- Covers the depth camera on top of a robot and gives the robot its face.
- Datum: the middle of the shell's front face; x across, y up, z forward.
- Camera: 90 x 25 x 25 mm, centred at y = -3, its front at z = -3. Its lenses are 8 mm across and lie between x = -36 and 37. They need a free view.
- An angled plug stands out of the camera's end to x = 56.
- The seat behind it has a flat top at y = 19.3, with M3 threads facing up at (x, z) = (-25, -36), (25, -36) and (0, -73).
- A back plate, 126 x 44 with 10 mm corners, closes the rear from z = -80.2.
- The shell slides on from the front, over the fitted camera. It carries no load but handling.
- Three a year, indoors.

The shell has to slip over camera and plug in one move, so it is a box that is open at the back. Its outline follows the back plate, 126 x 44. With 2.5 mm walls there is 60.5 mm inside on the plug's side, 4.5 more than the plug needs.

For three a year it is printed in PA12, which needs no tool. The walls are stiff enough for handling, and just thick enough to sink M3 countersunk heads flush.

One slot, 80 x 16 with round ends, serves all the lenses. It leaves 4 mm above and below each lens over a depth of 3 mm, so the wall does not cut into the picture. The slot is smaller than the camera's front, so its rim hides the gap. The front edges are rounded by 4 mm. The shell is 80 mm deep and ends 0.2 mm before the back plate. All three screws go in from the top.

The part in build123d (millimetres):

```python
"""Head shell."""

import math
from typing import NamedTuple
from build123d import *

CLEAR = {2.5: 2.9, 3: 3.4, 4: 4.5, 5: 5.5, 6: 6.6, 8: 9}
SUNK_HEAD = 2.24
HEAD = (126, 44, 80, 10)
HEAD_WALL = 2.5
HEAD_SLOT = (80, 16, -3)
HEAD_SCREWS = ((-25, -36), (25, -36), (0, -73))
DOWN = Vector(0, 0, -1)
FRONT = Vector(0, -1, 0)


class Bore(NamedTuple):
    """A drilled hole: its mouth, its way, the drill and its full depth, the thread and its depth, the countersink."""
    at: Vector
    along: Vector
    d: float
    depth: float
    tap: float = 0
    tap_depth: float = 0
    sink: float = 0
    reamed: bool = False
    flat: bool = False  # a counterbore

    pitch = property(lambda h: round(h.tap - h.d, 2))

    def seen_from(self, place):
        return self._replace(at=point(place, self.at), along=way(place, self.along))


def point(place, *at):
    return (place * Pos(Vector(*at))).position


def way(place, *along):
    return point(place, *along) - place.position


def frame(at, z_dir, x_dir=None):
    return Location(Plane(Vector(at), x_dir=x_dir, z_dir=Vector(z_dir)))


def clear(at, along, m, depth, sunk=None):
    """Clearance for a screw; sunk: how far a countersunk head lies under the face."""
    return Bore(Vector(at), Vector(along), CLEAR[m], depth, sink=0 if sunk is None else SUNK_HEAD * m + 2 * sunk)


def drill(holes):
    """Takes the holes out of the part that is being built."""
    cutters = []
    for h in holes:
        r, mouth = h.d / 2, (h.tap or h.d) / 2
        steps = [(h.sink / 2 + 0.5, -0.5), (mouth, h.sink / 2 - mouth)] if h.sink else [(mouth, -0.5 * (mouth > 1))]
        steps += [(mouth, h.tap_depth), (r, h.tap_depth)] if h.tap else []
        cutters.append(frame(h.at, h.along) * Solid.revolve(half_section([(0, steps[0][1]), *steps, (r, h.depth), (0, h.depth + 0.6 * r * (not h.flat))]), 360, Axis.Z))
    add(cutters, mode=Mode.SUBTRACT)


def chamfered(corners):
    """A closed outline of (a, b) or (a, b, chamfer) corners, as plain points."""
    points = []
    for k, (a, b, *cut) in enumerate(corners):
        for c, d, *_ in (corners[k - 1], corners[(k + 1) % len(corners)])[:2 if cut else 1]:
            share = cut[0] / math.dist((a, b), (c, d)) if cut else 0
            points.append((a + (c - a) * share, b + (d - b) * share))
    return points


def half_section(corners):
    """The face that a turned piece is revolved from; corners are radius, z and chamfer."""
    return Face(Wire.make_polygon([(r, 0, z) for r, z in chamfered(corners)]))


def rounded_outline(corners):
    """A flat face from (x, y, radius) corners."""
    face = Face(Wire.make_polygon([(x, y, 0) for x, y, _ in corners]))
    for x, y, radius in corners:
        if radius:
            face = face.fillet_2d(radius, [min(face.vertices(), key=lambda v: math.dist((v.X, v.Y), (x, y)))])
    return face if face.normal_at().Z > 0 else -face


def rounded_box(x0, x1, y0, y1, radius):
    return rounded_outline([(x0, y0, radius), (x1, y0, radius), (x1, y1, radius), (x0, y1, radius)])


def head_outline(inset, z):
    width, height, _, corner = HEAD
    return Pos(0, 0, z) * rounded_box(inset - width / 2, width / 2 - inset, inset - height / 2, height / 2 - inset, corner - inset)


def head_shell_holes():
    return [clear((x, HEAD[1] / 2, z), FRONT, 3, HEAD_WALL + 1, 0) for x, z in HEAD_SCREWS]


with BuildPart() as shell:
    extrude(head_outline(0, 0), HEAD[2], dir=DOWN)
    fillet(shell.faces().sort_by(Axis.Z)[-1].edges(), 4)
    extrude(head_outline(HEAD_WALL, -HEAD_WALL), HEAD[2], dir=DOWN, mode=Mode.SUBTRACT)
    with BuildSketch(), Locations((0, HEAD_SLOT[2])):
        SlotOverall(*HEAD_SLOT[:2])
    extrude(amount=-HEAD_WALL, mode=Mode.SUBTRACT)
    drill(head_shell_holes())

result = shell.part
```
